Two opposite-handed halves, joined face to face at z 0, form a jaw that clamps one end of a phone on a remote control; this is one half, 100,000 a year. From the pivot, a 5 mm post, with the jaw folded and x, y in mm: the phone's end, 9 thick, bears through a 34 x 8 x 1 rubber pad centred at (-47, -10), facing +y; phones of 140 to 165 meet it at 82 to 97° of a 100° swing. A 1.3 spring wire enters parallel to the post, 6.3 from it at 120°, and closes the jaw with 0.28 N m; the neck leaves the post at -100° through a slot 6.4 high in the case, whose edge lies at y -9 near the post and -4.5 beyond x -29. Folded, the jaw may reach x -68, where its twin begins, and 13 from the joint face.

With a lever of 47 mm at 90° of swing, 0.28 N m presses on the phone with 6 N. That is light enough for ABS, moulded as an open shell with 1.2 mm walls and 11.5 mm high.

The neck is 10 mm wide and 3 mm thick in each half, 6 mm once joined, which passes the slot. Even the full 280 N mm gives 280 / (6 x 10² / 6) = 3 MPa there. Two ribs, 2.1 mm thick, carry the neck's load across the hollow into the outer walls.

The phone's groove is 4.6 mm deep in this half, so 9.2 mm in the pair. Phones of different lengths meet the jaw at different angles, so the groove's floor is crowned to an 80 mm radius under the pad; contact then rolls at most about 11 mm from the pad's middle and stays off its edges.

A small ear beside the eye takes the spring's wire in a 1.6 mm hole. Two 1.5 mm pegs on the joint face line the halves up for welding. A flat joint face would spread the ultrasound over the walls' full 1.2 mm and melt late and unevenly. So a ridge 0.3 mm high, 0.6 mm wide at its foot and 0.1 mm at its crest runs round this half's joint face, along the walls and the groove's floor. It melts first and spreads to a film of (0.6 + 0.1) / 2 x 0.3 / 1.2 = 0.09 mm, so the joined neck stays under 6.1 mm and still passes the slot.

The model, in CadQuery:

```python
"""Grip half A. Two halves, one of each hand, make one jaw of the phone holder. The post stands at (68, -21), not at the origin."""

import math
import cadquery as cq

WALL = 1.2  # the jaw's shell
DRAFT = 1.0
PIN_DRAFT = 0.6  # bosses, ribs and bores
SHUT_OFF = 3  # the edges of openings, where the halves of a mould shut on each other
CORNER_R, ROOT_R = 0.6, 0.3  # inside corners between walls, and at the roots of ribs and bosses
GRIP_AT = (68, -21)
GRIP_NECK = -100
GRIP_H = 11.5
GRIP_PLAN = [(0.3, -26, 2), (0.3, -42.5, 2), (46, -40.5, 120), (73, -35.5, 2.6), (73, -30.5, 2), (43.8, -30.5, 4), (38.8, -26, 3)]
GRIP_PEGS = [(14, -37.3), (28, -36.8)]  # locate the halves
PHONE_X = 21
PHONE_Y = -31.5
PHONE_T = 9.2
PHONE_CROWN = 80
PHONE_END = 56
PAD_L = 34
GRIP_WIRE = 1.3
GRIP_EAR_R = 6.3
GRIP_EAR_W = 4.8
GRIP_EAR_ANGLE = 120
GRIP_EYE_R = 5
GRIP_TONGUE_T = 6
POST_D = 5
RIDGE_H, RIDGE_W, RIDGE_CREST = 0.3, 0.6, 0.1  # melts in the ultrasonic weld; the other half's joint face is flat


def polar(r, angle):
    return r * math.cos(math.radians(angle)), r * math.sin(math.radians(angle))


def tan(angle):
    return math.tan(math.radians(angle))


def from_post(bearing, along, aside=0):
    """The point (x, y) that lies along a bearing from the post, and aside to the left of it."""
    (x, y), (dx, dy) = polar(along, bearing), polar(aside, bearing + 90)
    return GRIP_AT[0] + x + dx, GRIP_AT[1] + y + dy


def outline(corners, z=0, inset=0):
    """A wire at height z through corners (x, y, radius), anticlockwise, drawn in by inset."""
    bends = []
    for before, (x, y, r), after in zip([corners[-1], *corners], corners, [*corners[1:], corners[0]]):
        come = cq.Vector(x - before[0], y - before[1], 0).normalized()
        go = cq.Vector(after[0] - x, after[1] - y, 0).normalized()
        turn = math.atan2(come.cross(go).z, come.dot(go))
        inward = cq.Vector(0, 0, 1).cross(come + go).normalized()
        corner = cq.Vector(x, y, z) + inward * (inset / math.cos(turn / 2))
        r = max(r - math.copysign(1, turn) * inset, 0.3)
        reach = r * abs(math.tan(turn / 2))
        bends.append((corner - come * reach, corner + inward * math.copysign(r / math.cos(turn / 2) - r, turn), corner + go * reach))
    edges = []
    for a, b in zip(bends, [*bends[1:], bends[0]]):
        edges += [cq.Edge.makeThreePointArc(*a), cq.Edge.makeLine(a[2], b[0])]
    return cq.Wire.assembleEdges(edges)


def peg(at, d, z0, z1):
    """A round boss at (x, y): d across at z0, narrowing toward z1."""
    height = abs(z1 - z0)
    return cq.Solid.makeCone(d / 2, d / 2 - height * tan(PIN_DRAFT), height, cq.Vector(*at, z0), cq.Vector(0, 0, math.copysign(1, z1 - z0)))


def pad(at, length, width, z0, z1, r=0, draft=PIN_DRAFT, turn=0):
    """A rib or pad at (x, y): length by width at z0, narrowing toward z1."""
    plane = cq.Plane(origin=(*at, z0), xDir=(*polar(1, turn), 0), normal=(0, 0, math.copysign(1, z1 - z0)))
    profile = cq.Sketch().rect(length, width)
    if r:
        profile = profile.vertices().fillet(r).reset()
    return cq.Workplane(plane).placeSketch(profile).extrude(abs(z1 - z0), taper=draft)


def inside_corners(solid):
    """The edges at which two faces meet in a hollow, turning by 30 degrees or more."""
    corners = []
    for edge in solid.Edges():
        faces = edge.ancestors(solid, "Face").Faces()
        if len(faces) != 2:
            continue
        middle = edge.positionAt(0.5)
        a, b = (face.normalAt(middle).normalized() for face in faces)
        if a.cross(b).Length > 0.5 and solid.isInside(middle + (a - b) * 0.01):
            corners.append(edge)
    return corners


def limb_skin(inset):
    plan = [(x, y, r + inset / 4) for x, y, r in GRIP_PLAN]
    levels = (-1 if inset else 0, GRIP_H - inset)
    wires = [outline(plan, z, inset / math.cos(math.radians(1.5)) + z * tan(1.5)) for z in levels]
    skin = cq.Workplane(obj=cq.Solid.makeLoft(wires, True))
    return skin.faces(">Z").edges().fillet(CORNER_R if inset else 1.4)


def groove_plan(start, end, behind=0, z=0):
    """What lies in front of the groove's floor, or of a line that far behind it: crowned under the pad, and level from there to the neck."""
    r = PHONE_CROWN - behind
    first, crest, last = (
        (x, PHONE_Y - PHONE_CROWN + math.sqrt(r * r - (x - PHONE_X) ** 2)) for x in (start, PHONE_X, PHONE_X + PAD_L / 2 + 5)
    )
    return (
        cq.Workplane("XY", origin=(0, 0, z))
        .moveTo(*first)
        .threePointArc(crest, last)
        .lineTo(end, last[1])
        .lineTo(end, PHONE_Y + 7 + behind)
        .lineTo(start, PHONE_Y + 7 + behind)
        .close()
        .val()
    )


def groove_block(start, end, behind, z0, z1, draft=PIN_DRAFT):
    """That plan from z0 to z1, with draft."""
    lean = abs(z1 - z0) * tan(draft)
    wires = [groove_plan(start + k, end - k, behind - k, z) for z, k in ((z0, 0), (z1, lean))]
    return cq.Workplane(obj=cq.Solid.makeLoft(wires, True))


def within_walls(foot, crest):
    """What one flank of the weld's ridge encloses: drawn in from the walls' outside and the groove's floor by foot at z = 0, and by crest at the ridge's crest."""
    levels = ((0, foot), (-RIDGE_H, crest))
    core = cq.Solid.makeLoft([outline(GRIP_PLAN, z, inset) for z, inset in levels], True)
    groove = cq.Solid.makeLoft([groove_plan(-4, PHONE_END + inset, inset, z) for z, inset in levels], True)
    return cq.Workplane(obj=core).cut(cq.Workplane(obj=groove))


# an open shell on z = 0, with a flat neck that ends in an eye at its post
neck = (
    cq.Workplane(cq.Plane(origin=(*GRIP_AT, 0), xDir=(*polar(1, GRIP_NECK), 0), normal=(0, 0, 1)))
    .moveTo(0, -GRIP_EYE_R)
    .lineTo(12, -GRIP_EYE_R)
    .lineTo(12, GRIP_EYE_R)
    .lineTo(0, GRIP_EYE_R)
    .threePointArc((-GRIP_EYE_R, 0), (0, -GRIP_EYE_R))
    .close()
    .extrude(GRIP_TONGUE_T / 2, taper=SHUT_OFF)  # it bears flat on the edges of its opening
)
post = cq.Workplane("XY", origin=(*GRIP_AT, -1)).circle((POST_D + 0.15) / 2).extrude(GRIP_TONGUE_T / 2 + 2)
half = limb_skin(0).union(neck).cut(limb_skin(WALL)).cut(post)

# two ribs that carry the neck across the hollow, and the floor of the phone's groove
floor = (
    groove_block(-2, PHONE_END + WALL + 0.2, WALL + 0.2, GRIP_H, 0)
    .edges()
    .filter(lambda edge: abs(edge.tangentAt(0.5).z) > 0.9 and edge.Center().y < PHONE_Y)
    .fillet(WALL)
    .cut(groove_block(-4, PHONE_END, 0, -1, GRIP_H + 1))
)
ribs = [pad(from_post(GRIP_NECK, 12, aside), 14, 2.1, GRIP_H, 0, turn=GRIP_NECK) for aside in (-4, 2.6)]
half = half.union(ribs[0].union(ribs[1]).union(floor).intersect(limb_skin(WALL / 2)))

for place in GRIP_PEGS:
    half = half.union(cq.Workplane(obj=peg(place, 3.8, GRIP_H - WALL, 0)))
half = half.newObject(inside_corners(half.solids().val())).fillet(ROOT_R)
half = half.cut(groove_block(-3, PHONE_END, 0, -1, PHONE_T / 2, SHUT_OFF))

ear = pad(from_post(GRIP_EAR_ANGLE, GRIP_EAR_R - 0.5), GRIP_EAR_W + 0.8, GRIP_EAR_W, 0, GRIP_TONGUE_T / 2, 1.6, DRAFT, GRIP_EAR_ANGLE)
wire_hole = (
    cq.Workplane("XY", origin=(*from_post(GRIP_EAR_ANGLE, GRIP_EAR_R), -1))
    .circle((GRIP_WIRE + 0.3) / 2)
    .extrude(GRIP_TONGUE_T + 1)
)
half = half.union(ear).cut(wire_hole)

for place in GRIP_PEGS:
    half = half.union(cq.Workplane(obj=peg(place, 1.5, 0, -1.5)))

# the ridge that melts in the weld, along the middle of the walls
ridge = within_walls((WALL - RIDGE_W) / 2, (WALL - RIDGE_CREST) / 2).cut(within_walls((WALL + RIDGE_W) / 2, (WALL + RIDGE_CREST) / 2))

result = half.union(ridge)
```
